Clarinet keys hinge on small pillars that stand on the body. This one carries the end of the hinge rod that passes through freely. Its datum is the flat, 5 mm across, that is cut in the wooden body to seat it.

- The rod is 2.07 mm in diameter, with its axis 6.5 mm above the flat.
- The key's tube, 3.4 mm across, ends 1.75 mm from the pillar's axis and turns against the pillar with about 0.05 mm of play on that side.
- The wood may be entered by no more than 4.5 mm.
- Worst loads at the rod: 10 N straight out of the body, 5 N along the rod.
- It must come out for plating and repair, and go back facing the same way.
- Sweaty hands touch it.
- Nine to an instrument, so 36,000 a year.

Small, round and needed by the thousand, it is bar work: nickel silver, turned and threaded, then silver-plated.

It screws into the wood on a 2.5 mm shank, 3.8 mm long, with a coarse 0.7 mm pitch below a plain neck. The 10 N pull spread over 2.7 mm of thread is 10 / (π × 2.5 × 2.7) = 0.5 MPa in the wood. A 4.8 mm flange, 0.8 mm thick, lands on the flat and sets both height and facing.

The stem tapers from 3.2 to 2.6 mm, and at its foot 5 N along the rod gives 5 × 5.7 / 3.2 = 9 MPa. On top a 4.4 mm ball leaves 1.15 mm of metal round the middle of the 2.1 mm hole. The ball is milled flat 1.7 mm from its axis, so the key's tube runs against a face and not an edge. That face and the hole are cut with the post screwed home, in line with its partner.

The model, in CadQuery:

```python
"""Plain post."""

from math import sqrt
import cadquery as cq

USUAL = 6.5
BALL_R, NECK_R, WAIST_R, FLANGE_R, FLANGE_H = 2.2, 1.3, 1.6, 2.4, 0.8
FACE_H = 3.6
FACE_AT = 1.7
SHANK_D = 2.5
SHANK_LENGTH = 3.8
ROD_HOLE = 2.1

slant = BALL_R * sqrt(0.5)

post = (
    cq.Workplane("XZ")
    .moveTo(0, -SHANK_LENGTH)
    .lineTo(SHANK_D / 2 - 0.4, -SHANK_LENGTH)
    .lineTo(SHANK_D / 2, 0.4 - SHANK_LENGTH)
    .lineTo(SHANK_D / 2, 0)
    .lineTo(FLANGE_R, 0)
    .lineTo(FLANGE_R, FLANGE_H - 0.3)
    .tangentArcPoint((FLANGE_R - 0.3, FLANGE_H), relative=False)
    .lineTo(WAIST_R, FLANGE_H)
    .lineTo(NECK_R, USUAL - 2 * slant + NECK_R)
    .lineTo(slant, USUAL - slant)
    .threePointArc((BALL_R, USUAL), (0, USUAL + BALL_R))
    .close()
    .revolve(360, (0, 0, 0), (0, 1, 0))
)

cross_hole = (
    cq.Workplane("XZ", origin=(0, 0, USUAL))
    .circle(ROD_HOLE / 2)
    .extrude(1.1 * BALL_R, both=True)
)

face = (
    cq.Workplane("XY", origin=(0, FACE_AT, USUAL))
    .box(2 * BALL_R, BALL_R, FACE_H, centered=(True, False, True))
)

result = post.cut(cross_hole).cut(face)
```
